An emergency stop sits on a tubular handle, and its 3.5 mm cable runs down through drilled steel tube. We need something that keeps the cable off the drilled edges and anchors it against a tug.

Datum: the top of the round steel plate under the stop, z = 0, with z up. The plate is 35 mm across with a 16 mm bore. Below it a 16 mm bore leads to the handle tube, whose two walls lie between z = -17 and -39, each with a 14 mm hole in line. Below that is an open 16 mm bore. The cable is held by a bought gland with an M8 x 1.25 thread, 6 mm long, screwed in from above.

The stop's housing covers all this. Its inner ledge, from 32 to 35.4 mm diameter, comes down at z = 3 and passes on 250 N when someone hits the button. It's dry and dark in there. One per machine, 500 a year.

The cable needs a smooth lining with a thread at its top. Black acetal turns cleanly, takes an M8 thread and is kind to a cable's sheath, and 500 a year don't pay for a mould.

The shank is 13.6 mm, which passes the 14 mm holes with 0.2 mm all round. It is 48 mm long, so it ends 9 mm below the handle's lower wall and covers both drilled edges. The bore is 6.8 mm, the tapping size for M8, so one drill serves for cable and thread. The top 8 mm are tapped for the gland's 6. At the lower end a 1 mm chamfer inside and out eases the way for cable and shank.

A flange of 35 mm, 3 mm thick, rests on the plate, and the housing's ledge holds it down without screws. Under 250 N the ledge bears on about 158 mm2, which is 1.6 MPa and harmless to acetal.

The model, in build123d:

```python
"""Lead bush. Lines the plate, the bore below it and both walls of the handle tube, and carries the cable's gland; the housing's ledge holds its flange down."""

from build123d import *

UP = (Align.CENTER, Align.CENTER, Align.MIN)
DOWN = (Align.CENTER, Align.CENTER, Align.MAX)
STOP_PLATE_D = 35
BUSH_D, BUSH_L, BUSH_FLANGE, BUSH_BORE, BUSH_THREAD, BUSH_LEAD = 13.6, 48, 3, 6.8, 8, 1
GLAND_THREAD = (8, 6)

with BuildPart() as bush:
    Cylinder(STOP_PLATE_D / 2, BUSH_FLANGE, align=UP)
    Cylinder(BUSH_D / 2, BUSH_L, align=DOWN)
    Hole(BUSH_BORE / 2)
    chamfer(bush.edges().group_by(Axis.Z)[0], BUSH_LEAD)
    with Locations((0, 0, BUSH_FLANGE)):
        Hole(GLAND_THREAD[0] / 2, BUSH_THREAD)

result = bush.part
```
